- The rotating housing of a drone's outrunner motor: it joins magnets, shaft and propeller.
- Datum: motor axis, z = 0 at the motor's mounting face.
- Steel magnet ring, 103.74 mm outside, bonded at z = 21 to 35. Windings reach z = 38.
- Shaft: 10.03 mm press seat. A spacer supports the bell at z = 47; an M8 nut with a 16 mm washer clamps it from z = 55.
- Propeller hub: foot 46 × 26 mm at z = 53.5, with an 18 mm locating bore and four M4 screws at 38 × 13 mm.
- Four M4 mounting screws on a 40 mm circle below must stay reachable with a key.
- Up to 140 N thrust, 6.7 N m and 3,600 rpm.
- Cooling air must pass through. Room: 110 mm diameter.
- Light rain; 400 a year.

Thrust passes from the hub straight to the shaft, so only the middle has to be thick. The rest merely holds the magnets and carries their torque, at most 6.7 N m, to the hub. Aluminium keeps the rotor light, since the steel ring already carries the flux, and almost every face is round, so I turn it.

The bell is 106 mm across. The magnet ring's seat is 103.8 mm, which leaves a 1.1 mm skirt and room for glue. The roof is 2.5 mm thick, but 6.5 mm under the hub, giving the M4 threads 1.6 diameters. A 17.96 mm spigot centres the hub.

Six curved windows let air through and leave spokes about 5 mm wide. Sixty slots, 2 × 7 mm, at the skirt's open end pump that air.

Two 5 mm holes on the mounting screws' circle admit a key; turning the bell brings them over all four screws.

The part in CadQuery (millimetres):

```python
"""Motor bell."""

import math

import cadquery as cq

MOTOR_PCD = 40
BELL_D = 106
BELL_Z = (6.5, 49.5)
BELL_ROOF = 47
BOSS_D = 48
BOSS_TOP = 53.5
SPIGOT_D = 18
STATOR_Z = (21, 35)
FLUX_D = 103.8
FLUX_Z = STATOR_Z
SKIRT_SLOTS, SKIRT_SLOT = 60, (2, 7)
ROOF_WINDOWS, ROOF_WINDOW = 6, (37, 18, 24)  # middle radius, width, degrees between the end centres
HUB_SCREW = (19, 6.5)


def corners(x, y):
    return [(x, y), (-x, y), (-x, -y), (x, -y)]


def level(z):
    return cq.Workplane("XY", origin=(0, 0, z))


SEAT_D = 10
SPIGOT_TOP = BOSS_TOP + 1.5
BELL_SEAM = (42.5, 43.3, 0.4)
BELL_OUTSIDE = [(BELL_D / 2 - 0.4, BELL_Z[0]), (BELL_D / 2, BELL_Z[0] + 0.4), (BELL_D / 2, BELL_Z[1] - 1.5), (BELL_D / 2 - 1.5, BELL_Z[1]),
                (BOSS_D / 2 + 2, BELL_Z[1]), (BOSS_D / 2 - 1, BOSS_TOP), (SPIGOT_D / 2 - 0.02, BOSS_TOP), (SPIGOT_D / 2 - 0.02, SPIGOT_TOP - 0.3), (SPIGOT_D / 2 - 0.32, SPIGOT_TOP)]
BELL_INSIDE = [(SEAT_D / 2, SPIGOT_TOP), (SEAT_D / 2, BELL_ROOF), (FLUX_D / 2 - 2, BELL_ROOF), (FLUX_D / 2 - 0.6, BELL_ROOF - 1.4), (FLUX_D / 2 - 0.6, FLUX_Z[1]),
               (FLUX_D / 2, FLUX_Z[1]), (FLUX_D / 2, BELL_Z[0] + 0.3), (FLUX_D / 2 + 0.3, BELL_Z[0])]
HUB_SCREWS = corners(*HUB_SCREW)
KEY_HOLES, KEY_HOLE = [(0, -MOTOR_PCD / 2), (0, MOTOR_PCD / 2)], 5  # a key reaches the motor's four screws through them


def roof_window():
    radius, width, angle = ROOF_WINDOW
    c, s = math.cos(math.radians(angle / 2)), math.sin(math.radians(angle / 2))
    inner, outer = radius - width / 2, radius + width / 2
    tip = (radius * c - width / 2 * s, radius * s + width / 2 * c)
    return (
        level(BELL_ROOF)
        .moveTo(inner * c, -inner * s)
        .threePointArc((inner, 0), (inner * c, inner * s))
        .threePointArc(tip, (outer * c, outer * s))
        .threePointArc((outer, 0), (outer * c, -outer * s))
        .threePointArc((tip[0], -tip[1]), (inner * c, -inner * s))
        .close()
        .extrude(10)
    )


bell = cq.Workplane("XZ").polyline(BELL_OUTSIDE + BELL_INSIDE).close().revolve(360, (0, 0, 0), (0, 1, 0))
bell = bell.cut(level(BELL_SEAM[0]).circle(BELL_D).circle(BELL_D / 2 - BELL_SEAM[2]).extrude(BELL_SEAM[1] - BELL_SEAM[0]))
for k in range(ROOF_WINDOWS):
    bell = bell.cut(roof_window().rotate((0, 0, 0), (0, 0, 1), 360 / ROOF_WINDOWS * k))
bell = bell.cut(level(BELL_ROOF).pushPoints(HUB_SCREWS).circle(4 / 2).extrude(10))
bell = bell.cut(level(BELL_ROOF).pushPoints(KEY_HOLES).circle(KEY_HOLE / 2).extrude(10))
# the skirt's slots pump air
bell = bell.cut(level(BELL_Z[0]).polarArray(BELL_D / 2, 0, 360, SKIRT_SLOTS).rect(6, SKIRT_SLOT[0]).extrude(SKIRT_SLOT[1]))

result = bell
```
